Fitters plug a laptop into a socket behind the top rear corner of a transport robot's left side, and this small cover hides it. With x forward from the axle, y outward from the centreline and z up from the ground, the socket's tip is at x -143, y 208, z 358. The surrounding side panel has its face at y 236 and its top at z 383. Its opening starts at z 336, and its front edge leans back 29 degrees from x -87 at the top, with a 29 mm corner radius. The rear seam curves from x -210 at z 338 to x -190 at the top, and the top plate ends at y 212. Two magnets, bonded to the cover by their outer faces at y 233, hold it on steel tabs at x -170 and -116, z 358. It must come off with one finger, without tools. 800 a year.

The cover has to look like part of the panel round it, so I form it from 3 mm polycarbonate with the same face at y 236, which puts its inside on the magnets at 233. It is thermoformed, routed to outline and painted.

The outline stays 2 mm inside the opening along the bottom and the leaning front edge, with a 27 mm corner that keeps the gap even. That leaves a piece about 120 mm long overall, 100 mm at the top, and 45 mm high. The rear edge follows the seam and is rounded to 2 mm.

The top turns inward as a lip to y 214, with 3 degrees of draft for the tool and a 5 mm outer edge. This closes the corner from above and stiffens the small panel. A notch 28 mm wide and 12 mm deep in the lip lets a finger in from the top, midway between the magnets, so both let go together. It needs no latch or hinge.

The model, in FreeCAD:

```python
"""Left hatch."""

import math
import FreeCAD as App
import Part
from FreeCAD import Vector

TOP, SKIRT, SIDE, SKIN = 383, 45, 236, 3
LIP_Y = 214
SEAM = 2
DRAFT = 3
EDGE_R = 5
REAR_SEAM = ((-206, SKIRT), (-235, 192), (-190, TOP))  # (x, z) on the side skins' bowed ends
SEAM_R = 2  # the side skins' and hatches' bowed ends are rounded over
HATCH_Z, HATCH_X, HATCH_LEAN, HATCH_R = 337, -88, 29, 28
SERVICE_X = -143
FINGER_NOTCH = (28, 12)
LEFT = Vector(0, 1, 0)


def tan(degrees):
    return math.tan(math.radians(degrees))


def side_slab(wall, x0, x1, z0):
    face, root, top = SIDE - wall, LIP_Y - 14 - wall, TOP - wall
    section = Part.makePolygon([
        Vector(x0, root, z0),
        Vector(x0, face, z0),
        Vector(x0, face, top - (face - LIP_Y) * tan(DRAFT)),
        Vector(x0, root, top + (LIP_Y - root) * tan(DRAFT)),
        Vector(x0, root, z0),
    ])
    slab = Part.Face(section).extrude(Vector(x1 - x0, 0, 0))
    edges = [e for e in slab.Edges if e.BoundBox.YMin > face - 0.01 and e.BoundBox.ZMin > z0 + 1]
    return slab.makeFillet(EDGE_R - wall, edges)


def side_outline():
    """A disc whose rim is the rear seam, rounded over on the outside."""
    circle = Part.Circle(*[Vector(x, LIP_Y, z) for x, z in REAR_SEAM])
    disc = Part.makeCylinder(circle.Radius, SIDE - LIP_Y, circle.Center, LEFT)
    return disc.makeFillet(SEAM_R, [e for e in disc.Edges if e.BoundBox.YMin > SIDE - 0.01])


def hatch_outline(grow):
    y = SIDE + 20
    z0, z1, x = HATCH_Z - grow, TOP + 10, HATCH_X + grow / math.cos(math.radians(HATCH_LEAN))
    corner_x = x - (TOP - z0) * tan(HATCH_LEAN)
    outline = Part.makePolygon([
        Vector(-280, y, z0),
        Vector(corner_x, y, z0),
        Vector(x + (z1 - TOP) * tan(HATCH_LEAN), y, z1),
        Vector(-280, y, z1),
        Vector(-280, y, z0),
    ])
    block = Part.Face(outline).extrude(Vector(0, -60, 0))
    corner = [e for e in block.Edges if e.BoundBox.XMin > corner_x - 0.01 and e.BoundBox.ZMax < z0 + 0.01]
    return block.makeFillet(HATCH_R + grow, corner)


def make_left_hatch():
    hatch = side_slab(0, -260, 0, HATCH_Z - 20)
    hatch = hatch.cut(side_slab(SKIN, -270, 10, HATCH_Z - 30))
    hatch = hatch.common(hatch_outline(-SEAM / 2))
    hatch = hatch.common(side_outline())
    notch = Part.makeBox(
        FINGER_NOTCH[0], 2 * FINGER_NOTCH[1], 4 * SKIN,
        Vector(SERVICE_X - FINGER_NOTCH[0] / 2, LIP_Y - FINGER_NOTCH[1], TOP - 2 * SKIN),
    )
    return hatch.cut(notch).removeSplitter()


result = make_left_hatch()
Part.show(result)
```
